- Floor of a rolling toy robot's base; holds drive, cells and switch. 100,000 a year, dry indoor use.
- Datum: floor under the waist; x across, y rearward, z up, in mm.
- Turret: 42 across, axis (0, -20), top z 21.9. Its hub, through a washer, meets the gearbox's 8 mm spigot at z 23.9.
- Gearbox sits at z 24.5, held at (24, -2.5) and (-31, -2.5).
- Three AA cells along x, at y 14.7, 29.7 and 44.7, z 12.7. Contacts 0.38 thick stand at x ±28.3, with 3.2 mm tags upward at y 14.7 and 44.7.
- Door: underside z 3.5, 1.5 thick; hooks at x -35.5, y 19.5 and 33.5; M2.5 screw at (34, 29.7) into a nut 5 across flats, its top at z 12.4. A rib in the cover ends over the nut at z 12.9.
- Idler axle: 2 mm, y 25, z 23. Its wheels are 46 across and stand at x ±44.6 to ±48.6.
- Switch flange: (32.5, -14.5), z 10.
- Cover bosses end at (±31, -31, 33) and (±34.4, 44, 36.5); its outline is 83 × 112, 106 over the wheel pods.
- Carries the toy, up to 365 g in all.

Nearly everything here opens downward: turret, cells, door and screws. One ABS injection moulding with its core below can form all of it, which suits 100,000 a year.

- The floor plate is 1.7 mm thick.
- The turret's well is 44 mm across at its top and leaves the turret about 1.2 mm a side. Its 1.5 mm roof is also the gearbox's seat, with an 8.2 mm hole that centres the spigot.
- The cell bay's roof ends at z 21.6, so the idler axle passes 0.4 mm above it and lies in open slots.
- Slots in that roof let the contacts' tags through, and lipped ribs hold the contacts by their edges.
- Deep wells bring the screws up to the cover's bosses, so short screws serve.
- The nut's pocket is 4.95 mm across flats, so the nut cannot turn. Only a nut near the full 5 mm presses in: ISO 4032 allows 4.82, which leaves 0.13 mm of play. The cover's rib, 0.5 mm above the nut, keeps it in when the screw pushes; until the cover is on, a loose nut needs a drop of glue on its side.

The part in CadQuery (millimetres):

```python
"""Chassis. The floor of the base, with turret well, cell bay, idler saddles and screw wells."""

import math
import cadquery as cq

DRAFT = 0.7
WALL = 1.8  # head, torso and base cover
THIN = 1.4  # chassis, gearbox and turret
RIB = 1.1
FIT = 0.1  # play a side between mouldings
PILOT_D = 1.8
CLEAR_D = 2.5
BOSS_D, WELL_D, WELL_OUT, WELL_FLOOR = 4.8, 5.2, 7.6, 1.6
SHAFT_D, BEARING_D = 2.0, 2.2
LEAD_IN = 0.3
SKIRT_Z = 3.5
BASE_X, NOSE_Y, TAIL_Y = 41.5, -55.0, 57.0  # nose and tail
BOW_Y = 100.0
POD_X = (39.2, 53.0)
POD_Y = (14.0, 28.0)
POD_R = 25.6
FLOOR_Z = 5.2  # top of the chassis plate
BASE_SCREWS = [(side * x, y, z) for x, y, z in ((31.0, -31.0, 33.0), (34.4, 44.0, 36.5)) for side in (-1, 1)]
SWITCH_AT = (32.5, -14.5, 10.0)
SWITCH_SCREW_Y = 7.5
CELL_D = 14.3
CELL_PITCH = 15.0
CELL_Z = 12.7
BAY_X, BAY_Y, BAY_TOP = 28.3, 29.7, 20.2
BAY_HALF = 1.5 * CELL_PITCH
CELLS_Y = [BAY_Y + k * CELL_PITCH for k in (-1, 0, 1)]
DOOR_T, DOOR_X, DOOR_TONGUE_X, DOOR_SCREW, DOOR_SCREW_Z = 1.5, 29.6, -35.5, (34.0, BAY_Y), 7.0
NUT_AF, NUT_H, NUT_Z = 5.0, 2.0, 10.4  # ISO 4032 M2.5
CAPTIVE_D = 2.5
HOOK_W, HOOKS_Y = 6.0, (19.5, 33.5)
DOOR_NOTCH_W, DOOR_NOTCH_DEPTH = 6.0, 0.6  # in the rebate, beside the door's gate
CONTACT_W = 10.4
TAG_W = 3.2
CONTACT_SLOT = 0.6
TURRET_Y = -20.0
WELL_R = 22.0
WELL_TOP = 23.0
SPIGOT_D = 8.0
IDLER_Y = 25.0
IDLER_Z = 23.0
IDLER_X = 44.6
IDLER_W = 4.0
MODULE = 0.5
PINION_TEETH = 10
GEAR_TEETH = 40
CASE_Z = WELL_TOP + 1.5
CROWN_X = -(MODULE * (PINION_TEETH + GEAR_TEETH) / 2 + 0.05)
CASE_SCREWS = [(24.0, -2.5), (-31.0, -2.5)]


def tan(angle):
    return math.tan(math.radians(angle))


def pin(d, tip, root, draft=DRAFT):
    """A boss or a cored hole: d across at its tip, wider toward its root."""
    tip = cq.Vector(tip)
    way = cq.Vector(root) - tip
    if not draft:
        return cq.Workplane(obj=cq.Solid.makeCylinder(d / 2, way.Length, tip, way))
    return cq.Workplane(obj=cq.Solid.makeCone(d / 2, d / 2 + way.Length * tan(draft), way.Length, tip, way))


def block(x, y, z, draft=0.0):
    """A rib, pad or pocket between pairs of coordinates. With draft, z runs from tip to root."""
    w, d, h = (abs(b - a) for a, b in (x, y, z))
    g = h * tan(draft)
    way = math.copysign(1, z[1] - z[0])
    plane = cq.Plane(origin=(sum(x) / 2, sum(y) / 2, z[0]), xDir=(1, 0, 0), normal=(0, -way, 0))
    return cq.Workplane(plane).wedge(w, h, d, -g, -g, w + g, d + g, centered=(True, False, True))


def turned(profile, origin=(0, 0, 0)):
    """A solid of revolution about z, from corners (r, z)."""
    return cq.Workplane("XZ", origin=origin).polyline(profile).close().revolve(360, (0, 0), (0, 1))


def screw_well(x, y, z):
    """The outside of a well whose floor meets a boss at z, and the room for screw and driver in it."""
    floor = z - WELL_FLOOR
    return pin(WELL_OUT, (x, y, z), (x, y, SKIRT_Z)), [
        pin(WELL_D, (x, y, floor), (x, y, SKIRT_Z - 1)),
        pin(CLEAR_D, (x, y, z + 0.01), (x, y, floor - 1), 0),
    ]


def pilot(mouth, depth):
    """The hole for a tapping screw, with its lead-in."""
    r = PILOT_D / 2 + 0.02
    return turned([(0, 0.01), (PILOT_D / 2 + 0.3, 0.01), (r, -0.3), (r - depth * tan(0.52), -depth), (0, -depth)], mouth)


def bore(d, z0, z1):
    """A hole along z with a lead-in at z0."""
    way = math.copysign(1, z1 - z0)
    return turned([(0, z0), (d / 2 + 0.25, z0), (d / 2, z0 + way * LEAD_IN), (d / 2, z1), (0, z1)])


def chassis_wells():
    """Wells for the screws that go up into the cover."""
    return [screw_well(x, y, z) for x, y, z in BASE_SCREWS]


def case_posts():
    """Hollow posts under the gearbox's ears, and the room in them."""
    return [
        (pin(6.6, (x, y, CASE_Z), (x, y, FLOOR_Z - 0.5)), pin(4.0, (x, y, CASE_Z - 6.4), (x, y, SKIRT_Z - 1)))
        for x, y in CASE_SCREWS
    ]


def turret_well(grow):
    return pin(2 * (WELL_R + grow), (0, TURRET_Y, WELL_TOP + grow), (0, TURRET_Y, SKIRT_Z - 1))


def cell_bay(grow):
    return block(
        (-BAY_X - grow, BAY_X + grow),
        (BAY_Y - BAY_HALF - grow, BAY_Y + BAY_HALF + grow),
        (BAY_TOP + grow, SKIRT_Z - 1),
        draft=0.55,
    )


def door_outline(grow, z0, z1):
    """The door's plate, with the tongue for its hooks and the ear for its screw."""
    base = cq.Workplane("XY", origin=(0, 0, z0))
    plate = base.center(0, BAY_Y).rect(2 * (DOOR_X + grow), 2 * (BAY_HALF + grow - 0.05)).extrude(z1 - z0)
    tongue = (
        cq.Workplane("XY", origin=(DOOR_TONGUE_X / 2, sum(HOOKS_Y) / 2, z0))
        .rect(-DOOR_TONGUE_X + 2 * grow, HOOKS_Y[1] - HOOKS_Y[0] + HOOK_W + 2 + 2 * grow)
        .extrude(z1 - z0)
    )
    ear_w = WELL_OUT + 2 * grow
    ear = (
        cq.Workplane("XY", origin=(DOOR_SCREW[0] - 5, DOOR_SCREW[1], z0))
        .slot2D(10 + ear_w, ear_w)
        .extrude(z1 - z0)
    )
    return plate.union(tongue).union(ear)


def door_recess(grow):
    """The rebate for the door, and the pocket for its screw well."""
    x, y = DOOR_SCREW
    return [
        door_outline(0.2 + grow, SKIRT_Z - 1, SKIRT_Z + DOOR_T + grow),
        pin(WELL_OUT + 0.3 + 2 * grow, (x, y, DOOR_SCREW_Z + grow), (x, y, SKIRT_Z - 1)),
    ]


def contact_places():
    """For each end of the bay: its side, and the y of the tag on its end contact and on its link."""
    return [(1, CELLS_Y[0], CELLS_Y[2]), (-1, CELLS_Y[2], CELLS_Y[0])]


def contact_guides():
    """Ribs on the end walls, whose lips hold the contacts by their edges."""
    guides = []
    for side, end_y, _ in contact_places():
        lip = (side * (BAY_X - CONTACT_SLOT - 1.0), side * (BAY_X - CONTACT_SLOT))
        reach = CELL_PITCH / 2 - CONTACT_W / 2 - 0.25
        for y in (BAY_Y - BAY_HALF, end_y + side * CELL_PITCH / 2, BAY_Y + BAY_HALF):
            span = (SKIRT_Z + DOOR_T + 3, BAY_TOP + 0.5)
            guides.append(block((side * (BAY_X - 1), side * (BAY_X + 0.5)), (y - reach, y + reach), span, draft=0.55))
            guides.append(block(lip, (y - reach - 1.3, y + reach + 1.3), span, draft=0.55))
    return guides


sx, sy, sz = SWITCH_AT

bay = cell_bay(0)
for guide in contact_guides():
    bay = bay.cut(guide)
for x in (-13, 13):  # cradles
    cradle = block((x - RIB / 2, x + RIB / 2), (0, 60), (CELL_Z + 3.4, BAY_TOP + 1), DRAFT)
    for y in CELLS_Y:
        cradle = cradle.cut(pin(CELL_D + 0.3, (-20, y, CELL_Z), (20, y, CELL_Z), 0))
    bay = bay.cut(cradle)

inset = WALL + 0.25
plate_t = FLOOR_Z - SKIRT_Z
pods = (
    cq.Workplane("XY", origin=(0, sum(POD_Y) / 2, SKIRT_Z))
    .rect(2 * (POD_X[1] - inset - 0.1), POD_Y[1] - POD_Y[0] + 2 * POD_R - 9)
    .extrude(plate_t)
    .edges("|Z")
    .fillet(2)
)
chassis = (
    cq.Workplane("XY", origin=(0, BOW_Y, SKIRT_Z))
    .circle(BOW_Y - NOSE_Y - inset)
    .extrude(plate_t)
    .intersect(block((inset - BASE_X, BASE_X - inset), (TAIL_Y - inset - 150, TAIL_Y - inset), (SKIRT_Z, FLOOR_Z)))
    .edges("|Z")
    .fillet(2)
    .union(pods)
)
for side in (-1, 1):
    chassis = chassis.cut(
        cq.Workplane("XY", origin=(side * (IDLER_X + IDLER_W / 2 + 2), IDLER_Y, SKIRT_Z))
        .rect(IDLER_W + 6, 32)
        .extrude(plate_t)
        .edges("|Z")
        .fillet(1)
    )

above = block((-60, 60), (-60, 60), (FLOOR_Z - 0.5, 40))
for shell in (turret_well(CASE_Z - WELL_TOP), cell_bay(THIN), *door_recess(THIN - 0.2)):
    chassis = chassis.union(shell.intersect(above))
for tube, _ in chassis_wells() + case_posts():
    chassis = chassis.union(tube)
for side, (x, y, _) in zip((-1, 1), BASE_SCREWS[2:]):
    chassis = chassis.union(block((side * (BAY_X + 1), x), (y - 1.8, y + 1.8), (BAY_TOP, FLOOR_Z - 0.5), DRAFT))
for way in (-1, 1):
    y = sy + way * SWITCH_SCREW_Y
    chassis = chassis.union(pin(BOSS_D, (sx, y, sz), (sx, y, FLOOR_Z - 0.5)))
nut_boss = (
    block(
        (BAY_X + 0.7, DOOR_SCREW[0] + 4),
        (BAY_Y - 3.8, BAY_Y + 3.8),
        (NUT_Z + NUT_H + 0.3, DOOR_SCREW_Z + 0.5),
        DRAFT,
    )
    .edges()
    .filter(lambda e: abs(e.tangentAt(0.5).z) > 0.5 and e.Center().x > DOOR_SCREW[0])
    .fillet(3.4)
)
chassis = chassis.union(nut_boss)
chassis = chassis.union(
    block((CROWN_X - 8, CROWN_X + 8), (16, 16 + RIB), (CASE_Z, BAY_TOP + 0.5), DRAFT)
)  # rest for the motor
for side in (-1, 1):
    chassis = chassis.union(
        block((side * (BAY_X - 1.6), side * BAY_X), (IDLER_Y - 3, IDLER_Y + 3), (IDLER_Z + 1.4, BAY_TOP + 0.5), DRAFT)
    )

chassis = chassis.cut(
    block(
        (-BAY_X - 1, BAY_X + 1),
        (IDLER_Y - BEARING_D / 2, IDLER_Y + BEARING_D / 2),
        (IDLER_Z - SHAFT_D / 2 - FIT, 30),
    )
)
for room in (turret_well(0), bay, *door_recess(0)):
    chassis = chassis.cut(room)
chassis = chassis.cut(
    block(
        (-DOOR_NOTCH_W / 2, DOOR_NOTCH_W / 2),
        (BAY_Y, BAY_Y + BAY_HALF + DOOR_NOTCH_DEPTH),
        (SKIRT_Z - 1, SKIRT_Z + DOOR_T),
    )
)
chassis = chassis.cut(bore(SPIGOT_D + 2 * FIT, CASE_Z, WELL_TOP - 1).translate((0, TURRET_Y, 0)))
for _, holes in chassis_wells():
    for hole in holes:
        chassis = chassis.cut(hole)
for _, room in case_posts():
    chassis = chassis.cut(room)
for x, y in CASE_SCREWS:
    chassis = chassis.cut(pilot((x, y, CASE_Z), 7))
chassis = chassis.cut(bore(CAPTIVE_D + 2 * FIT, DOOR_SCREW_Z, NUT_Z).translate((*DOOR_SCREW, 0)))
# the nut is pressed into this pocket
chassis = chassis.cut(
    cq.Workplane("XY", origin=(*DOOR_SCREW, NUT_Z))
    .polygon(6, (NUT_AF - 0.05) / math.cos(math.radians(30)))
    .extrude(NUT_H + 1)
)
for way in (-1, 1):
    chassis = chassis.cut(pilot((sx, sy + way * SWITCH_SCREW_Y, sz), sz - SKIRT_Z + 0.5))
chassis = chassis.cut(
    block((sx - 1.9, sx + 1.9), (sy - 3.5, sy + 3.5), (0, FLOOR_Z + 1))
)  # slot for the switch's knob
for y in HOOKS_Y:
    hook_y = (y - HOOK_W / 2 - 0.3, y + HOOK_W / 2 + 0.3)
    chassis = chassis.cut(block((DOOR_TONGUE_X - 0.2, -BAY_X - THIN - 0.3), hook_y, (0, 10)))
    chassis = chassis.cut(block((DOOR_TONGUE_X - 3, DOOR_TONGUE_X), hook_y, (FLOOR_Z, 10)))
for side, *tags in contact_places():
    for y in tags:
        chassis = chassis.cut(
            block(
                (side * (BAY_X - CONTACT_SLOT), side * BAY_X),
                (y - TAG_W / 2 - 0.4, y + TAG_W / 2 + 0.4),
                (BAY_TOP - 0.5, BAY_TOP + 3),
            )
        )

result = chassis
```
